Between a prosthetic leg and the foot's main spring sits one block, which passes 1,330 N a step, and 4,480 N once, at levers well over 100 mm. With the datum at the middle of its top and z up the leg, the leg's receiver tilts 7 degrees each way on a spherical seat of 25 mm radius round a steel pyramid; that pyramid has a collar of 20.96 mm reaching 3 mm down and a square shank of 11.94 mm reaching 8 mm down, and an M8 cap screw pulls it down from below with 24 kN. The spring's face crosses the axis 25 mm down and falls 23 degrees toward the toe; it is about 50 mm wide, bends up toward the block ahead of the leg at each push-off, and brings, square to it and measured along it, two M8 screws that enter 10.6 mm, 7 mm behind the axis and 28 apart, and two 4 mm dowels that enter 7 mm, 19 mm behind and 13 apart. It should be light and stand sweat and rain; 600 a year.

Aluminium 7075-T6 gives strength at a third of steel's weight. The dome, waist and skirt are turned from bar, the sides milled to a 49 mm oval that stays on the spring, and the base cut at 23 degrees.

The collar stands in a 21 mm recess with a flat floor, so the screw's pull presses straight down: 24 kN on about 150 mm² is 160 MPa. The 12 mm square socket is 8.5 mm deep, half a millimetre more than the shank, so the collar always seats first. The screw's head sits in a 14.5 mm counterbore with a rounded corner.

Ahead of 26 mm the base curves away with a 100 mm radius, so no edge cuts into the bending spring. The M8 threads are blind, 12.5 mm deep, and leave the seat whole. It is anodised against sweat. The lasting pull of the screw is a stress-corrosion risk in this temper and needs a test.

CAD program (CadQuery, mm):

```python
"""Adapter."""

import math
import cadquery as cq

LAND_SLOPE = 14  # the forefoot part of the keel, the foot's main spring, falls toward the toe, in a shoe with a heel of 10
KEEL_RISE = 9  # the keel's rear, under this block, is steeper by this
KEEL_SLOPE = LAND_SLOPE + KEEL_RISE
ADAPTER_H = 25  # from the top to the base, along the leg's axis
DOME_R, DOME_FLAT, DOME_EDGE = 25, 12, 20  # spherical seat, on which the leg's four-screw receiver tilts 7 degrees each way
COVE_R, COVE_SWEEP = 3, 28
WAIST_R, WAIST_Z, WAIST_STEP = 23.5, -18, 0.8
FLARE_Z, SKIRT_R, SKIRT_Z = -24, 30, -29
NOSE_W, NOSE_AHEAD = 49, 6  # the oval that the skirt is trimmed to
NOSE_R, NOSE_START, NOSE_SWEEP = 100, 26, 6  # the base curves away ahead of this, so that no edge bears on the keel
SCREW_PITCH = 28
SCREW_BACK = 7
SCREW_D = 8
SCREW_HOLE = 8.4
SCREW_THREAD, SCREW_DRILL, TAP_DRILL, DRILL_POINT = 12.5, 14.4, 6.8, 140  # the screws enter 10.6; 3 of metal or more lie between these holes and every other face
DOWEL_PITCH = 13
DOWEL_BACK = 19
DOWEL_D = 4
DOWEL_PRESS = 0.02
DOWEL_REAM = 8
DOWEL_DRILL = 9
DOWEL_PILOT = 3.8
COLLAR_D = 21
COLLAR_SINK = 3
SHANK_W = 12
SHANK_R = 2.5
SOCKET_FLOOR = -8.5
ROOT_R = 0.38
DRAW_SEAT = -14
DRAW_BORE = 14.5
DRAW_BORE_R = 0.76
LEAD_IN, EDGE_BREAK = 0.5, 0.3


def tan(degrees):
    return math.tan(math.radians(degrees))


ADAPTER_BASE = cq.Location((0, 0, -ADAPTER_H), (0, 1, 0), KEEL_SLOPE)
SCREW_SPOTS = [(-SCREW_BACK, side * SCREW_PITCH / 2) for side in (-1, 1)]
DOWEL_SPOTS = [(-DOWEL_BACK, side * DOWEL_PITCH / 2) for side in (-1, 1)]
ADAPTER_FOOT = -ADAPTER_H - SKIRT_R * tan(KEEL_SLOPE)


def dome_z(r):
    return math.sqrt(DOME_R**2 - r**2) - math.sqrt(DOME_R**2 - DOME_FLAT**2)


def rounded(before, corner, after, radius):
    """The start, middle and end of the arc that rounds a corner of the outline."""
    tip = cq.Vector(*corner)
    back = (cq.Vector(*before) - tip).normalized()
    ahead = (cq.Vector(*after) - tip).normalized()
    half = back.getAngle(ahead) / 2
    reach = radius / math.tan(half)
    middle = tip + (back + ahead).normalized() * (radius / math.sin(half) - radius)
    return [(p.x, p.y) for p in (tip + back * reach, middle, tip + ahead * reach)]


def turned_outside():
    """The turned outside: spherical seat, shoulder, waist and skirt."""
    lean = math.acos(DOME_EDGE / DOME_R)

    def cove(sweep):
        angle = lean + math.radians(sweep)
        return (
            DOME_EDGE + COVE_R * (math.cos(lean) - math.cos(angle)),
            dome_z(DOME_EDGE) + COVE_R * (math.sin(lean) - math.sin(angle)),
        )

    cove_r, cove_z = cove(COVE_SWEEP)
    shoulder_z = cove_z - (WAIST_R - cove_r) / math.tan(lean + math.radians(COVE_SWEEP))
    step = WAIST_R + WAIST_STEP
    mid = (DOME_FLAT + DOME_EDGE) / 2
    shoulder = rounded((cove_r, cove_z), (WAIST_R, shoulder_z), (WAIST_R, WAIST_Z), 3)
    flare = rounded((step, WAIST_Z - WAIST_STEP), (step, FLARE_Z), (SKIRT_R, SKIRT_Z), 8)
    skirt = rounded((step, FLARE_Z), (SKIRT_R, SKIRT_Z), (SKIRT_R, ADAPTER_FOOT), 2)
    return (
        cq.Workplane("XZ")
        .lineTo(DOME_FLAT, 0)
        .threePointArc((mid, dome_z(mid)), (DOME_EDGE, dome_z(DOME_EDGE)))
        .threePointArc(cove(COVE_SWEEP / 2), (cove_r, cove_z))
        .lineTo(*shoulder[0])
        .threePointArc(shoulder[1], shoulder[2])
        .lineTo(WAIST_R, WAIST_Z)
        .lineTo(step, WAIST_Z - WAIST_STEP)
        .lineTo(*flare[0])
        .threePointArc(flare[1], flare[2])
        .lineTo(*skirt[0])
        .threePointArc(skirt[1], skirt[2])
        .lineTo(SKIRT_R, ADAPTER_FOOT)
        .lineTo(0, ADAPTER_FOOT)
        .close()
        .revolve(360, (0, 0, 0), (0, 1, 0))
    )


def nose_point(sweep):
    """A point of the base's rocker, in x and z of the base."""
    angle = math.radians(sweep)
    return NOSE_START + NOSE_R * math.sin(angle), NOSE_R * (1 - math.cos(angle))


def drilled_hole(d, depth, drill, drilled):
    """The space of a hole with a lead-in and a drill point, upward from the origin."""
    return (
        cq.Workplane("XZ")
        .polyline([
            (0, 0),
            (d / 2 + LEAD_IN, 0),
            (d / 2, LEAD_IN),
            (d / 2, depth),
            (drill / 2, depth),
            (drill / 2, drilled),
            (0, drilled + drill / 2 / tan(DRILL_POINT / 2)),
        ])
        .close()
        .revolve(360, (0, 0, 0), (0, 1, 0))
        .val()
    )


oval = cq.Workplane("XY").slot2D(2 * NOSE_AHEAD + NOSE_W, NOSE_W).extrude(2 * ADAPTER_H, both=True)
below_base = (
    cq.Workplane("XZ")
    .moveTo(-40, 0)
    .lineTo(NOSE_START, 0)
    .threePointArc(nose_point(NOSE_SWEEP / 2), nose_point(NOSE_SWEEP))
    .lineTo(nose_point(NOSE_SWEEP)[0], -40)
    .lineTo(-40, -40)
    .close()
    .extrude(40, both=True)
    .val()
    .moved(ADAPTER_BASE)
)
adapter = turned_outside().intersect(oval).cut(below_base)

collar = cq.Workplane("XY").circle(COLLAR_D / 2).extrude(-COLLAR_SINK).edges("<Z").fillet(ROOT_R)
adapter = adapter.cut(collar)
adapter = adapter.faces(">Z").edges(cq.selectors.RadiusNthSelector(0)).chamfer(EDGE_BREAK)

socket = cq.Workplane("XY").rect(SHANK_W, SHANK_W).extrude(SOCKET_FLOOR).edges("|Z").fillet(SHANK_R)
socket_rim = cq.selectors.BoxSelector(
    (-0.6 * SHANK_W, -0.6 * SHANK_W, -COLLAR_SINK - 0.1),
    (0.6 * SHANK_W, 0.6 * SHANK_W, -COLLAR_SINK + 0.1),
    boundingbox=True,
)
adapter = adapter.cut(socket).edges(socket_rim).chamfer(LEAD_IN)

draw_bore = (
    cq.Workplane("XY", origin=(0, 0, DRAW_SEAT))
    .circle(DRAW_BORE / 2)
    .extrude(-ADAPTER_H)
    .edges(">Z")
    .fillet(DRAW_BORE_R)
)
adapter = adapter.cut(draw_bore)
adapter = adapter.cut(cq.Workplane("XY").circle(SCREW_HOLE / 2).extrude(ADAPTER_FOOT))

for spots, d, depth, drill, drilled in (
    (SCREW_SPOTS, SCREW_D, SCREW_THREAD, TAP_DRILL, SCREW_DRILL),
    (DOWEL_SPOTS, DOWEL_D - DOWEL_PRESS, DOWEL_REAM, DOWEL_PILOT, DOWEL_DRILL),
):
    hole = drilled_hole(d, depth, drill, drilled)
    for x, y in spots:
        adapter = adapter.cut(hole.moved(ADAPTER_BASE * cq.Location((x, y, 0))))

result = adapter
```
